- Sets the side play at one hinge of a folding mast on a seagoing vehicle.
- It lies between a fixed aluminium bracket, which is painted and carries a zinc anode, and the lip of a plastic-laminate bush that turns with the mast. The gap is nominally 3.5 mm, but it varies from one weldment to the next.
- Wanted: 0.5 mm of play left on this side.
- It is centred by the hinge pin's 84 mm shoulder, which stands about 2.5 mm out of the bracket.
- The bush's lip is 111 mm across.
- Always wet with sea water, no grease. Light side loads as the vehicle rolls.
- 4 a year.

A flat ring is enough, and its thickness does the work. Nominally it is 3.04 mm, which leaves 0.5 of the 3.5 mm gap. The actual gauge is picked at assembly, after the gap has been measured, so the weldments need not be held to tenths.

The bore is 84.5 mm, 0.5 over the pin's shoulder, so the ring drops on by hand and stays centred. The outside is 120.5 mm. That reaches almost 5 mm past the lip, so the laminate never runs on the ring's outer edge.

Stainless 316 gives the wet laminate a hard, clean face and keeps it from wearing into the aluminium bracket. In sea water stainless also eats away bare aluminium that it touches, so the bracket's paint must be whole under the ring, and its zinc anode renewed before it is spent. Laser cutting from sheet suits it, since another gauge needs only another sheet.

The part in build123d (millimetres):

```python
"""Mast shim."""

import math
from build123d import *

T3 = 3.04
CUT_PLAY = 0.5  # added to a laser-cut hole that a pin lies in
PIN_D = 80
MAST_SHIM_W = 18
PILOT_STEP = 2


def polar(r, angle, centre=(0, 0)):
    return centre[0] + r * math.cos(math.radians(angle)), centre[1] + r * math.sin(math.radians(angle))


def heading(a, b):
    return math.degrees(math.atan2(b[1] - a[1], b[0] - a[0]))


def turn_at(a, b, c):
    return (heading(b, c) - heading(a, b) + 180) % 360 - 180


def corner(a, b, c):
    """Start, middle and end of the arc that rounds the corner b = (u, v, radius)."""
    turn, r = turn_at(a, b, c), b[2] if len(b) > 2 else 0
    back = r * math.tan(math.radians(abs(turn) / 2))
    inward = heading(a, b) + turn / 2 + math.copysign(90, turn)
    return polar(-back, heading(a, b), b), polar(math.hypot(r, back) - r, inward, b), polar(back, heading(b, c), b)


def edges_of(points, closed=False):
    """Lines through points (u, v), with an arc at each (u, v, radius)."""
    n = len(points)
    arcs = [corner(points[k - 1], p, points[(k + 1) % n]) if closed or 0 < k < n - 1 else (p[:2],) * 3 for k, p in enumerate(points)]
    edges = []
    for k, arc in enumerate(arcs):
        if math.dist(arc[0], arc[2]) > 1e-4:
            edges.append(Edge.make_three_point_arc(*arc))
        if (closed or k < n - 1) and math.dist(arc[2], arcs[(k + 1) % n][0]) > 1e-4:
            edges.append(Edge.make_line(arc[2], arcs[(k + 1) % n][0]))
    return edges


def pierced(rim, plane, holes, windows):
    inner = [Wire.make_circle(d / 2, Plane((u, v, 0))) for u, v, d in holes] + [Wire(edges_of(w, True)) for w in windows]
    face = Face(rim, inner)
    return (face if face.normal_at().Z > 0 else -face).moved(plane.location)


def disc(d, bore=0, plane=Plane.XY, holes=(), windows=()):
    return pierced(Wire.make_circle(d / 2), plane, [*holes, *[(0, 0, bore)] * bool(bore)], windows)


d = PIN_D

bore = d + 2 * PILOT_STEP + CUT_PLAY
with BuildPart() as p:
    extrude(disc(bore + 2 * MAST_SHIM_W, bore), -T3)

result = p.part
```
